This part holds an above-knee prosthesis on the thigh by suction and passes the wearer's 1,472 N, a twist of 50 Nm and, on stairs, the knee's bending moment of 225 Nm to the leg. Heights count from the face where the leg's 52 mm connecting flange bears from below. From inside, an aluminium anchor is let in: a 36 mm hub from 0 to 12 mm, then a 66 mm flange up to 18 mm, with six 10 mm round notches in its rim. An air valve with a 29.9 mm neck and a 44 mm flange sits 36 mm up, 38 mm to the inner side and 38 mm forward, facing inward and forward, 29° downward. The limb is about 160 mm wide at mid-height. The edge must be 60 mm lower at the groin than at the hip, and the seat bone rests on it. It is worn against skin and gets wet. There are 1,000 a year, no two alike.

No two limbs match, so a mould would be used once. Nylon powder printing builds each shape straight from the wearer's data, and PA12 is tough enough for thin walls.

The wall is about 7.3 mm at the floor, where the load gathers, and thins to 3 mm about 90 mm up. The floor is 12 mm thick between anchor and flange. The weight presses on the ring between hub and flange with 1,472 N / 1,083 mm² = 1.4 MPa. The knee's moment tips the flange against the same ring and adds 225,000 Nmm / 10,490 mm³ = 21 MPa at its edge. Together that is 23 MPa, about half of the 45 MPa at which PA12 yields. The floor also bends between flange and wall, which this sum leaves out, and stairs repeat the load thousands of times, which tires nylon well below its yield point. On a test rig, a sample socket must bear the 225 Nm as often as in its years of use, and then twice as much once, before the first one is worn. Six keys fill the anchor's notches, and a 50 Nm twist puts 50 / (6 × 0.033) = 250 N on each.

A 45 mm boss gives the valve a flat face on the curved wall. The hole for the valve's neck is 30.4 mm wide, which leaves 0.5 mm of play. Printed nylon strays by about 0.3 mm, so a 30 mm hole, with only 0.1 mm of play, could come out too tight for the neck. The glue fills the gap. The brim thickens to 4 mm and rolls outward, so no edge cuts into the thigh. At the seat bone it widens into a shelf.

The part in build123d (millimetres):

```python
"""Socket. z = 0 lies 11 mm above the face on which the connecting flange bears; x points to the outer side, y to the back."""

import functools
import math
from build123d import *

SOCKET_ROWS = [(-17, 4, 0, 28, 26), (-10, 5, 0, 38, 36), (3, 6, -1, 49, 45), (23, 9, -4, 60, 54), (46, 13, -7, 69, 63), (69, 18, -8, 75, 69), (90, 22, -8, 79, 73),
               (170, 28, -11, 87, 81), (270, 29, -16, 91, 85)]
BRIM_FROM, BRIM_DRAW = 114, (0, 0.02, 0.1, 0.3, 0.6, 0.87)  # from this height on the wall draws in under the ischial seat
SOCKET_WALLS, BRIM_WALL = [(0, 8), (30, 5.2), (55, 3.6), (80, 3), (BRIM_FROM, 3)], 4  # z and thickness; the wall thickens again toward the brim
BRIM_Z, BRIM_RISE, BRIM_R = 223, 30, 9  # where the brim begins to roll outward: low at the groin, high at the hip
BRIM, ISCHIAL_SEAT, ISCHIAL_BEARING = (0, 55, 4), (12, 80, 14), 120  # how far the wall draws in, angle of the flare, width of the shelf
SOCKET_FLOOR = 7
SOCKET_SEAT = -11
SOCKET_FLANGE = 52
ANCHOR_D, ANCHOR_T, ANCHOR_HUB, ANCHOR_KEYS = 66, 6, 36, (6, 10)  # keys: number and diameter
ANCHOR = [(ANCHOR_HUB - 1, SOCKET_SEAT), (ANCHOR_HUB, SOCKET_SEAT + 0.5), (ANCHOR_HUB, SOCKET_FLOOR - ANCHOR_T - 2), (ANCHOR_HUB + 4, SOCKET_FLOOR - ANCHOR_T), (ANCHOR_D, SOCKET_FLOOR - ANCHOR_T), (ANCHOR_D, SOCKET_FLOOR)]
VALVE_AT, VALVE_BEARING, VALVE_DIP = (-38, -38, 25), 228, 29
VALVE_NECK, VALVE_BOSS = 30, (45, 9)
ON_BASE = (Align.CENTER, Align.CENTER, Align.MIN)
HANGING = (Align.CENTER, Align.CENTER, Align.MAX)


def half_section(outline):
    """The face between a turned outline and its axis."""
    points = [(0, outline[0][1])] * (outline[0][0] > 0) + list(outline) + [(0, outline[-1][1])] * (outline[-1][0] > 0)
    with BuildSketch(Plane.XZ) as sketch:
        with BuildLine():
            for a, b in zip(points, points[1:] + points[:1]):
                if len(b) > 2:
                    RadiusArc((a[0] / 2, a[1]), (b[0] / 2, b[1]), -b[2])
                else:
                    Line((a[0] / 2, a[1]), (b[0] / 2, b[1]))
        make_face()
    return sketch.sketch


def eased(rows, count, spread=0.7):
    """Rows at even steps on curves that pass through the given ones and never overshoot them."""
    steps = [max(abs(v - u) for u, v in zip(a, b)) ** spread for a, b in zip(rows, rows[1:])]
    rates = [[(v - u) / h for u, v in zip(a, b)] for a, b, h in zip(rows, rows[1:], steps)]
    slopes = [rates[0], *([2 * p * q / (p + q) if p * q > 0 else 0 for p, q in zip(a, b)] for a, b in zip(rates, rates[1:])), rates[-1]]
    out = []
    for i in range(count):
        s, k = i * sum(steps) / (count - 1), 0
        while k < len(steps) - 1 and s > steps[k]:
            s, k = s - steps[k], k + 1
        t, h = s / steps[k], steps[k]
        out.append([(1 + 2 * t) * (1 - t)**2 * a + t * (1 - t)**2 * h * p + t * t * (3 - 2 * t) * b + t * t * (t - 1) * h * q for a, b, p, q in zip(rows[k], rows[k + 1], slopes[k], slopes[k + 1])])
    return out


def between(rows, z):
    """The row of a table at a height."""
    a, b = next(((a, b) for a, b in zip(rows, rows[1:]) if z <= b[0]), rows[-2:])
    return [u + (v - u) * (z - a[0]) / (b[0] - a[0]) for u, v in zip(a, b)]


@functools.cache
def socket_table():
    return eased(SOCKET_ROWS, 211)


def socket_ring(place):
    """A closed curve round the socket; place gives its height and its depth under the outside at each bearing."""
    points = []
    for bearing in range(0, 360, 15):
        z, depth = place(bearing)
        (_, x, y, a, b), higher = (between(socket_table(), z + step) for step in (0, 1))
        inset = depth * math.hypot(1, higher[3] - a)
        points.append((x + (a - inset) * math.cos(math.radians(bearing)), y + (b - inset) * math.sin(math.radians(bearing)), z))
    return Wire([Edge.make_spline(points, periodic=True, parameters=list(range(len(points) + 1)))])


def level_ring(z, depth):
    return socket_ring(lambda bearing: (z, depth))


def brim_section(bearing):
    """Heights and depths up the outside of the brim, round its lip and down its inside."""
    share = max(math.cos(math.radians(bearing - ISCHIAL_BEARING)), 0) ** 4
    draw, flare, shelf = (plain + (seat - plain) * share for plain, seat in zip(BRIM, ISCHIAL_SEAT))
    start, half = BRIM_Z + BRIM_RISE * math.cos(math.radians(bearing)), BRIM_WALL / 2
    neck = [(Vector(BRIM_FROM + (start - BRIM_FROM) * k / len(BRIM_DRAW), half + draw * part), 0) for k, part in enumerate(BRIM_DRAW)]
    middle = neck + leaf_stations((2 * half, (start, half + draw), 0, [(-flare / 3, BRIM_R + half)] * 3 + [shelf]))
    lip = [beside(middle[-1], -half * math.cos(k * math.pi / 4), half * math.sin(k * math.pi / 4)) for k in (1, 2, 3)]
    walls = [SOCKET_WALLS[-1][1] * (1 - part) + BRIM_WALL * part for part in BRIM_DRAW] + [BRIM_WALL] * (len(middle) - len(neck))
    return [*(beside(station, -half) for station in middle), *lip, *(beside(station, wall - half) for station, wall in zip(middle[::-1], walls[::-1]))]


VALVE = Pos(VALVE_AT) * Rot(0, 0, VALVE_BEARING) * Rot(0, 90 + VALVE_DIP, 0)


def anchor_outline(z, play=0):
    """The anchor's flange, notched for the keys in the socket's floor."""
    with BuildSketch(Plane.XY.offset(z)) as sketch:
        Circle(ANCHOR_D / 2 + play)
        with PolarLocations(ANCHOR_D / 2, ANCHOR_KEYS[0]):
            Circle(ANCHOR_KEYS[1] / 2 - play, mode=Mode.SUBTRACT)
    return sketch.sketch


def leaf_stations(leaf):
    """Place and heading of the brim's middle line after each of its straights and bends (angle, radius)."""
    _, at, heading, steps = leaf
    stations = [(Vector(at), heading)]
    for step in steps:
        at, heading = stations[-1]
        if isinstance(step, tuple):
            angle, radius = step
            chord = 2 * radius * math.sin(math.radians(abs(angle) / 2))
            stations.append((at + Vector(chord, 0).rotate(Axis.Z, heading + angle / 2), heading + angle))
        else:
            stations.append((at + Vector(step, 0).rotate(Axis.Z, heading), heading))
    return stations


def beside(station, left, ahead=0):
    """Height and depth under the outside of a point to the left of a station."""
    point = station[0] + Vector(ahead, left).rotate(Axis.Z, station[1])
    return point.X, point.Y


levels = [row[0] for row in socket_table()[::10] if row[0] < BRIM_FROM - 10]
sections = {bearing: brim_section(bearing) for bearing in range(0, 360, 15)}
upper, neck = [socket_ring(lambda bearing: sections[bearing][k]) for k in range(len(sections[0]))], len(BRIM_DRAW)
outside = [level_ring(z, 0) for z in levels] + upper[:neck + 1]
inside = upper[-neck - 1:] + [level_ring(*between(SOCKET_WALLS, z)) for z in [*(z for z in levels[::-1] if z > SOCKET_FLOOR + 4), SOCKET_FLOOR]]
brim = [upper[neck + a:neck + b + 1] for a, b in ((0, 3), (3, 4), (4, 8), (8, 9), (9, 12))]  # roll, shelf, lip, shelf, roll
skin = [face for rings in (outside, *brim, inside) for face in Shell.make_loft(rings).faces()]
with BuildPart() as boss:
    with Locations(VALVE):
        Cylinder(VALVE_BOSS[0] / 2, VALVE_BOSS[1], align=HANGING)
    add(Solid.make_loft([level_ring(z, 2) for z in levels]), mode=Mode.SUBTRACT)
with BuildPart() as part:
    add(Solid(Shell([Face(outside[0]), *skin, Face(inside[-1])])).fix())
    add(boss.part)
    with Locations(VALVE):
        Cylinder(VALVE_NECK / 2 + 0.2, 2 * VALVE_BOSS[1], align=HANGING, mode=Mode.SUBTRACT)  # wider by the scatter of printed nylon; glue fills the gap
        Cylinder(VALVE_BOSS[0] / 2 - 0.3, VALVE_BOSS[1], align=ON_BASE, mode=Mode.SUBTRACT)
    revolve(half_section([(SOCKET_FLANGE + 1, -20), (SOCKET_FLANGE + 1, SOCKET_SEAT), (ANCHOR_HUB + 0.4, SOCKET_SEAT), *((d + 0.4, z) for d, z in ANCHOR[2:4])]), Axis.Z, mode=Mode.SUBTRACT)
    extrude(anchor_outline(SOCKET_FLOOR, 0.2), -ANCHOR_T, mode=Mode.SUBTRACT)

result = part.part
```
